- Covers a ring of screw heads around a robot arm's seam, against dirt and spatter, and gives hands a smooth surface.
- Seat: Ø158, 13 mm wide, beside a link of Ø162, or of Ø164 on the base, which takes the silver ones. Datum is the seat's open edge.
- Under it are 20 countersunk M4 heads, 5.75 mm from that edge and 0.1 mm below the surface.
- A groove in the seat, 1.5 wide and 0.8 deep, runs from 11.5 to 13 mm.
- At some seams another link turns 1 mm beyond the open edge, so the band must never creep that way.
- It comes off for service without tools and goes back on.
- 1000 a year in dark blue, and 500 of the same shape in silver.

A closed ring that slips over the link and grips by itself needs no glue or fastener. Moulded EPDM stretches enough for that and stands up to ozone near an arc.

The band is moulded with a Ø156 bore for the Ø158 seat. The stretch of 1.3 % holds it snug without straining the rubber for years. It is as wide as the seat, 13 mm.

Friction alone wouldn't stop it from walking toward the turning link. So its back edge has an inward bead, 1.5 mm wide and 0.8 mm high, that drops into the groove. The bead lies clear of the screw heads, which the plain part covers.

The rubber is 2.5 mm thick, so in place it stands about half a millimetre proud of a Ø162 link, and lies as much below the Ø164 of the base. Both outer edges have 0.5 mm chamfers.

The part in build123d (millimetres):

```python
"""Band 32. Drawn as moulded, before it is stretched over its seat."""

from typing import NamedTuple
from build123d import *

TIGHT = 0.01  # on the radius of a press seat
FLAT_PLAY = 0.12  # off each driving flat of a shaft, so that only its round seat centres a hub
LEAD = 0.5
BAND_W, BAND_T, BAND_STRETCH = 13, 2, 1  # rubber band over the screws
BEAD_W, BEAD_H = 1.5, 0.8  # its bead lies in a groove of the seat, so that it can't walk
STEP = 0.5
CUP_Z = 17
PILOT = 3
CAM_W = 8
SEAL_COLLAR_W = 5.5
STEADY_W = 4
REAR_T = 6
RING_W = 5
READ_GAP = 0.6
BOARD_T = 1.6
CARRIER_WALL = 3
BOSS_H = 3.5


class Size(NamedTuple):
    """One size of drive cartridge and of the seam at its output. Round sizes are radii."""

    gear: int
    mouth: float  # outside of the link that takes this output
    nose: float  # outside of the housing at its output face
    rim: float  # the sensor's spigot
    rim_w: float
    spoke: float
    seal: float
    waist: float  # gear case in the housing's shoulder
    bearing: float  # bore of the main bearing
    race: float
    spline: float
    spline_w: float
    cup: float
    cup_l: float
    tube: float
    bore: float
    journal: float
    front_wall: float
    motor: float
    stator: float
    stator_l: float
    rotor: float
    brake: float
    brake_l: float
    board: float
    pad: tuple  # under the board's power stage: x, y, width, depth
    count: int  # screws in each ring
    screw: float
    seam_screw: tuple  # thread, length: about two diameters of it lie in a cast spigot
    seam_count: int
    sensor_wall: float
    mount_ring: tuple  # radius, screw length
    stack_ring: tuple
    sensor_ring: tuple
    cup_ring: tuple  # radius, thread, screw length
    boss: float  # of the flexspline, and the sensor's hub
    steady: tuple  # bore and outside of the bearing under the output encoder
    shaft_seal: tuple  # outside, width
    pin: float  # across the dowels that share the torque with each ring of screws
    posts: float
    ratio: int
    motor_torque: float  # N m, without end
    gear_torque: float  # N m that the gear may carry on average
    peak: float  # N m at the joint
    amps: float  # in each phase at rated torque
    brake_watts: float

    land = property(lambda s: s.rim - STEP)
    bearing_pilot = property(lambda s: s.race + 2)
    motor_z = property(lambda s: CUP_Z + s.cup_l)
    spline_z = property(lambda s: s.motor_z - s.spline_w)
    shaft_z = property(lambda s: s.motor_z - CAM_W - SEAL_COLLAR_W)
    stator_z = property(lambda s: s.motor_z + s.front_wall + 0.5)
    rear_z = property(lambda s: s.stator_z + s.stator_l + 1)
    brake_z = property(lambda s: s.rear_z + PILOT + REAR_T)
    brake_top = property(lambda s: s.brake_z + s.brake_l)
    ring_z = property(lambda s: s.brake_top + 1)
    reader_z = property(lambda s: s.ring_z + RING_W + READ_GAP)
    outer_ring_z = property(lambda s: s.reader_z + BOARD_T + READ_GAP)
    board_z = property(lambda s: s.brake_top + 22)
    board_top = property(lambda s: s.board_z + BOARD_T)
    deck_z = property(lambda s: s.board_z - BOSS_H)
    steady_z = property(lambda s: s.deck_z - STEADY_W)
    tube_end = property(lambda s: s.deck_z - 1)
    hub_flat = property(lambda s: s.journal - 1.2)
    flat = property(lambda s: s.hub_flat - FLAT_PLAY)
    cam_seat = property(lambda s: s.journal - 0.5 + TIGHT)
    collar_bore = property(lambda s: s.journal - 0.75)
    centre = property(lambda s: s.tube + 2)
    reader = property(lambda s: s.journal + 13)
    skirt = property(lambda s: s.posts + 1)  # inside of the drive carrier
    carrier = property(lambda s: s.skirt + CARRIER_WALL)


LARGE = Size(
    32, mouth=81, nose=82, rim=73, rim_w=9, spoke=5, seal=77.5, waist=63, bearing=42.5, race=57, spline=55, spline_w=17, cup=40.5, cup_l=42,
    tube=11, bore=9.5, journal=15, front_wall=13, motor=60, stator=52, stator_l=32, rotor=31, brake=42, brake_l=18, board=54, pad=(4, 38, 34, 14), count=12, screw=5,
    seam_screw=(4, 14), seam_count=20, sensor_wall=6, mount_ring=(70, 20), stack_ring=(50, 40), sensor_ring=(48, 16), cup_ring=(20, 8, 30), boss=27.5, steady=(12.5, 16), shaft_seal=(15, 4), pin=5, posts=49,
    ratio=120, motor_torque=3.3, gear_torque=281, peak=346, amps=16, brake_watts=10,
)


def section(points):
    """Half of a round piece, from (radius, z) corners."""
    with BuildSketch(Plane.XZ) as sketch:
        Polygon(*points, align=None)
    return sketch.sketch


s = LARGE

inner, outer, bead = s.mouth - BAND_T - BAND_STRETCH, s.mouth - BAND_STRETCH / 2, BEAD_W - BAND_W
with BuildPart() as part:
    revolve(section([(inner, 0), (outer - LEAD, 0), (outer, -LEAD), (outer, LEAD - BAND_W), (outer - LEAD, -BAND_W), (inner - BEAD_H, -BAND_W), (inner - BEAD_H, bead), (inner, bead)]), Axis.Z)

result = part.part
```
